Each chain strand of a pallet conveyor turns back at its left end round three idlers, all carried on one side by this part. Take the end idler's axis as origin, x toward the beam, z up.

A deflector sits at x = 77, z = -77. A tension sprocket at x = 0 is set from z = -105 to -140; its bolt passes to a sliding block on the far face. A lug for the pull-down screw sits on that face at z = -180. All axes take M16 bolts. The chain runs 30 from the near face.

The beam is 100 high, from z = -64 to 36, with 10 mm corner radii. Its end is cut at a slant, so its side is available from about x = 57 at the top, 92 at mid-height and 127 at the bottom. Pallets pass at z = 60, and nothing may reach beyond x = -60. A sensor bracket needs two M5 threads facing left at z = 2 and -48. On one strand a cable clip needs an M5 thread in the far face, at x = 93, z = -121.

Chain pull peaks at 2.3 kN, and a pallet presses 3.3 kN on the end idler. 60 a year.

One flat plate can hold all three axes in their true places, so this is a single laser-cut piece of S235, welded to the beam's side.

It is 20 thick because the end idler and deflector bolts screw straight into it: the M16 x 55 bolts fill eight turns of thread, where 12 mm would give six. Both chain runs pull 4.6 kN, 40 from the plate's middle: 184 N m on a section about 190 high by the beam's end, or 15 MPa. The pallet's twist adds about 5.

The tension bolt runs in an upright slot 17 wide, with end centres at z = -144 and -48, which covers the whole setting range. Below it the plate goes down to z = -222 to carry the lug.

The top edge is at z = 26, where the tube's corner radius starts, only for the last 12 mm on the right. Toward the idler it rises to 47, still 13 under the pallet, and crosses the tube's rounded corner on the way. So the welds that count are on flat metal elsewhere: 80 mm up the plate's right edge and 98 along the beam's slanted end. With a 3 mm throat they carry these loads at under 50 MPa. The left edge, at x = -40, takes the two M5 threads. The face has one more.

The model, in build123d:

```python
"""Take-up plate. Its origin is the end idler's axis, halfway through the thickness; x runs toward the beam and y up (the brief's z)."""

import math
from collections import namedtuple
from build123d import *

EAST = (1, 0, 0)
DOWN = (0, 0, -1)
ON = (Align.CENTER, Align.CENTER, Align.MIN)
Bore = namedtuple("Bore", "at way d depth kind blind sink", defaults=("clear", 0, 0))
PITCH = {3: 0.5, 4: 0.7, 5: 0.8, 6: 1, 8: 1.25, 10: 1.5, 12: 1.75, 14: 2, 16: 2, 20: 2.5}  # ISO 261 coarse
TUBE_WALL = 5
TUBE_R = 10
CLIP_SCREW = 13
SIGNAL_CLIP_X = -612
SIGNAL_CLIP_Z = 376
BEAM_H = 100
BEAM_LOW = 420
BEAM_TOP = BEAM_LOW + BEAM_H
GUIDE_H = 10
CHAIN_PITCH = 19.05
CHAIN_ROLLER = 12.07
DRIVE_TEETH = 17
TAKE_UP_TEETH = 11
END_X = 705
DEFLECTOR_X = -628
IDLER_BORE = 16


def pitch_radius(teeth):
    return CHAIN_PITCH / 2 / math.sin(math.pi / teeth)


CARRY_Z = BEAM_TOP + GUIDE_H + CHAIN_ROLLER / 2
RETURN_Z = BEAM_LOW + TUBE_WALL + GUIDE_H + CHAIN_ROLLER / 2
SHAFT_Z = CARRY_Z - pitch_radius(DRIVE_TEETH)
DEFLECTOR_Z = RETURN_Z - pitch_radius(TAKE_UP_TEETH)
EDGE_SCREW_Z = (486, 436)  # tapped holes in the left edge take the sensor bracket
TAKE_UP_LEFT, TAKE_UP_RIGHT, TAKE_UP_LOW = -745, -558, 262
TAKE_UP_T = 20  # takes the idler bolts' threads
TAKE_UP_OUTLINE = [(TAKE_UP_LEFT, TAKE_UP_LOW), (-644, TAKE_UP_LOW), (-568, BEAM_LOW), (TAKE_UP_RIGHT, BEAM_LOW), (TAKE_UP_RIGHT, BEAM_TOP - TUBE_R), (-570, BEAM_TOP - TUBE_R), (-695, 531), (TAKE_UP_LEFT, 509)]
TAKE_UP_SLOT_W, TAKE_UP_SLOT_LOW, TAKE_UP_SLOT_TOP = 17, 340, 436
TAKE_UP_HOLES = [*[Bore((x + END_X, z - SHAFT_Z, TAKE_UP_T / 2), DOWN, IDLER_BORE, TAKE_UP_T, "tap") for x, z in ((-END_X, SHAFT_Z), (DEFLECTOR_X, DEFLECTOR_Z))],
                 Bore((SIGNAL_CLIP_X + END_X, SIGNAL_CLIP_Z - CLIP_SCREW - SHAFT_Z, TAKE_UP_T / 2), DOWN, 5, 13, "tap", blind=10),
                 *[Bore((TAKE_UP_LEFT + END_X, z - SHAFT_Z, 0), EAST, 5, 13, "tap", blind=10) for z in EDGE_SCREW_Z]]


def facing(at, z_dir, x_dir=None):
    """A place whose z points along z_dir."""
    return Location(Plane(origin=at, x_dir=x_dir, z_dir=z_dir))


def drill(holes):
    """Cuts a list of holes into the part being built; threads are plain, at the major diameter."""
    for hole in holes:
        with Locations(facing(hole.at, hole.way)):
            Cylinder(hole.d / 2, hole.blind or hole.depth, align=ON, mode=Mode.SUBTRACT)
            if hole.blind:
                core = round(hole.d - PITCH[hole.d], 1) / 2
                Cylinder(core, hole.depth, align=ON, mode=Mode.SUBTRACT)
                with Locations((0, 0, hole.depth)):
                    Cone(core, 0, core / math.tan(math.radians(59)), align=ON, mode=Mode.SUBTRACT)
            if hole.sink:
                Cone(hole.sink / 2, 0, hole.sink / 2, align=ON, mode=Mode.SUBTRACT)


with BuildPart() as plate:
    with BuildSketch() as outline:
        Polygon(*[(x + END_X, z - SHAFT_Z) for x, z in TAKE_UP_OUTLINE], align=None)
        fillet(outline.vertices().filter_by(lambda v: v.X < TAKE_UP_OUTLINE[1][0] + END_X + 1), 8)
        with Locations((0, (TAKE_UP_SLOT_LOW + TAKE_UP_SLOT_TOP) / 2 - SHAFT_Z)):
            SlotCenterToCenter(TAKE_UP_SLOT_TOP - TAKE_UP_SLOT_LOW, TAKE_UP_SLOT_W, rotation=90, mode=Mode.SUBTRACT)
    extrude(amount=TAKE_UP_T / 2, both=True)
    drill(TAKE_UP_HOLES)

result = plate.part
```
